Each rotor motor of our drone runs on two sealed 6004 bearings in one aluminium housing. Keep their outer rings apart.

Datum is the shaft's axis and the inner end face of the lower bearing. The upper bearing begins 18 mm above it. The housing's bore is 42 mm, and both bearings and your part go in from the same end. The bearings' seals reach out to a diameter of 37.2 mm. A spacer of the same length, 25 mm across, stands between the inner rings; the two lengths are matched in pairs.

The rotor's thrust, at most 640 N, may pass through your part either way, since half the motors hang upside down. The motor works from -20 °C to about 80 °C. Yearly need: 480.

This is a plain ring whose length matters most, so it is turned from 7075-T6, parted and faced. Facing both ends gives the parallel faces and the 18 mm that is matched with the inner spacer.

Aluminium follows the housing. A steel ring would grow less: 18 x 11e-6 x 60 K = 0.012 mm of slack in a hot motor.

The outside is 41.9 mm, so the ring slides down the 42 mm bore without scraping the bearing seats. The bore is 38 mm: it clears the seals and still leaves a wall of 1.95 mm on the outer rings. Inside the chamfers each end face keeps 169 mm². The bearings' own corners are rounded by up to 1 mm, so at worst 86 mm² of it touches, from 38.6 to 40 mm across. There 640 N presses with 7.4 MPa, which is little for 7075-T6. All edges are broken by 0.3 mm, so that no burr holds a bearing off its seat.

The model, in FreeCAD:

```python
"""Outer spacer."""

import FreeCAD as App
import Part
from FreeCAD import Vector

BEARING_D = 42
BEARING_W = 12
BEARING_Z = (44, 74)


def ring_profile(outer, bore, z0, z1, edge=0):
    a, b = bore / 2, outer / 2
    if not edge:
        return [(a, z0), (b, z0), (b, z1), (a, z1)]
    return [(a + edge, z0), (b - edge, z0), (b, z0 + edge), (b, z1 - edge), (b - edge, z1), (a + edge, z1), (a, z1 - edge), (a, z0 + edge)]


SPACER_LENGTH = BEARING_Z[1] - BEARING_Z[0] - BEARING_W
OUTER_SPACER_PROFILE = ring_profile(BEARING_D - 0.1, 38, 0, SPACER_LENGTH, 0.3)

points = [Vector(r, 0, z) for r, z in OUTER_SPACER_PROFILE]
profile = Part.Face(Part.makePolygon(points + points[:1]))
body = profile.revolve(Vector(0, 0, 0), Vector(0, 0, 1), 360)

result = body
Part.show(result)
```
